- Lets a robot's antenna sway as it rolls, and brings it upright again after a push.
- Datum: the flat flange the spring stands on, on the antenna's axis.
- Lower seat: a spigot 6 mm across and 9 mm high.
- Upper seat: a tube 6 mm across, its lower end 34.5 mm above the flange. With its lamp it is about 125 mm long and weighs about 6 g.
- A pair of thin leads runs up the middle.
- Movement: 30° from upright in any direction, without taking a set.
- Indoors; often flicked by children.
- One a year.

A coil bends alike in every direction and leaves its middle open for the leads. This one is wound from 1.2 mm stainless spring wire.

The inside diameter is 6.1 mm, so it slips over both 6 mm seats with room for glue. Sixteen turns at 3 mm pitch make it 49 mm tall: 9 mm on the spigot, about 15 mm on the tube and 25.5 mm, or 8.5 turns, free between them.

Leaning 30° takes about 45 N·mm, and 45 / 0.17 = 265 MPa in the wire, low for spring steel. The tube's weight adds only about 2 N·mm at that angle, so the antenna rights itself.

Each free turn tilts 3.5°. The 1.8 mm gap between turns keeps them from touching on the inside of the bend.

The part in CadQuery (millimetres):

```python
"""Antenna spring. The wire's centre starts at z = 0, so the flange it stands on is at z = -0.6."""

import math
import cadquery as cq

TUBE_D = 6
ANTENNA_WIRE, ANTENNA_PITCH, ANTENNA_TURNS, ANTENNA_PLAY = 1.2, 3, 16, 0.1
ANTENNA_R = (TUBE_D + ANTENNA_WIRE + ANTENNA_PLAY) / 2


def coil(wire, radius, pitch, wrap):
    """A right-handed coil about Z that starts on +X, as half turns."""
    count = math.ceil(wrap / 180)
    rise = pitch * wrap / count / 360
    turn = cq.Wire.makeHelix(pitch, rise, radius).Edges()[0]
    path = cq.Wire.assembleEdges(
        [turn.moved(cq.Location((0, 0, k * rise), (0, 0, 1), k * wrap / count)) for k in range(count)]
    )
    return (
        cq.Workplane("XZ")
        .moveTo(radius, 0)
        .circle(wire / 2)
        .sweep(cq.Workplane(obj=path), isFrenet=True, transition="transformed", clean=False)
    )


result = coil(ANTENNA_WIRE, ANTENNA_R, ANTENNA_PITCH, 360 * ANTENNA_TURNS)
```
